When a robot's joint is assembled, a bonded rubber ring comes out slightly high or low, and a bevel gear then misses its thrust face. We need a packing piece between gear and driving plate to correct this, 12 fitted a year.

The gap to fill is measured at assembly and lies between 0.1 and 0.5 mm. It must be matched within 0.05 mm.

Datum: the joint's axis, angles from the cable hole. Through the packing pass a 12.5 mm pilot at the centre, three M2.5 screws at 90, 180 and 270 degrees and two 3 mm dowels at 135 and 315 degrees, all five at radius 8.6 mm, and a 4 mm cable way at 0 degrees, radius 8.9 mm. The faces that it lies between are flat to a diameter of 32.9 mm.

The dowels carry the torque. The packing is only squeezed by the screws, in grease.

One thickness can't suit every joint, so the piece is cut as a set from 0.1 to 0.5 mm in steps of 0.05 mm, and the assembler picks one. The nominal one is 0.3 mm.

Stainless 304 sheet comes in such gauges, doesn't creep under the screws and doesn't rust. Laser cutting needs no tool, which suits a dozen fitted a year.

The outside is 28 mm. That carries the gear well beyond its screw circle and so keeps it square, within the 32.9 mm of flat face.

All holes have clearance, because the pilot and dowels do the locating: 12.6 mm at the centre, 2.9 mm for the screws, 3.2 mm for the dowels and 4.2 mm for the cables. The narrowest web, between centre and cable hole, is 0.5 mm. It carries no load once clamped, but the thin shims need careful handling.

The part in build123d (millimetres):

```python
"""Disc shim."""

import math
from functools import cache
from build123d import *

WAY_D = 4  # the harness's own hole through a hub, a plate or a wheel, which is lined with nylon
PLATE_DOGS = (45, 135, 225, 315)  # from the harness's way
SHIM_D = 28
SHIM_T = 0.3
GEAR_PILOT_D = 12.5
GEAR_DOWEL = (3, 6, 2.5)  # diameter, length, depth in the disc plate; the two carry the peak torque at 330 N each, without the screws' friction
GEAR_SCREW_R = 8.6
GEAR_WAY_R = 8.9
CLEAR = {2: 2.4, 2.5: 2.9, 3: 3.4}
UP = (Align.CENTER, Align.CENTER, Align.MIN)
DOWN = (Align.CENTER, Align.CENTER, Align.MAX)


def sin(degrees):
    return math.sin(math.radians(degrees))


def cos(degrees):
    return math.cos(math.radians(degrees))


def polar(r, degrees):
    return r * cos(degrees), r * sin(degrees)


def circle_of(r, count, z=0, start=0):
    return [Pos(*polar(r, start + 360 * k / count), z) for k in range(count)]


def bore(places, d, depth):
    """Holes down from each place; a negative depth goes up."""
    with Locations(*places):
        Cylinder(d / 2, abs(depth), align=DOWN if depth > 0 else UP, mode=Mode.SUBTRACT)


GEAR_HOLES = circle_of(GEAR_SCREW_R, 4)[1:]
GEAR_WAYS = [Pos(GEAR_WAY_R, 0)]
GEAR_DOWEL_HOLES = circle_of(GEAR_SCREW_R, 2, start=PLATE_DOGS[1])
SHIM_HOLES = [*[(place, CLEAR[2.5]) for place in GEAR_HOLES], *[(place, GEAR_DOWEL[0] + 0.2) for place in GEAR_DOWEL_HOLES], (GEAR_WAYS[0], WAY_D + 0.2),
              (Location(), GEAR_PILOT_D + 0.1)]


@cache
def make_disc_shim():
    """Picked from 0.1 to 0.5 mm, in steps of 0.05, once the disc is bonded: the bevel wheel then just meets the thrust bush, whatever the rubber's height."""
    with BuildPart() as shim:
        Cylinder(SHIM_D / 2, SHIM_T, align=UP)
        for place, d in SHIM_HOLES:
            bore([place], d, -SHIM_T)
    return shim.part


result = make_disc_shim()
```
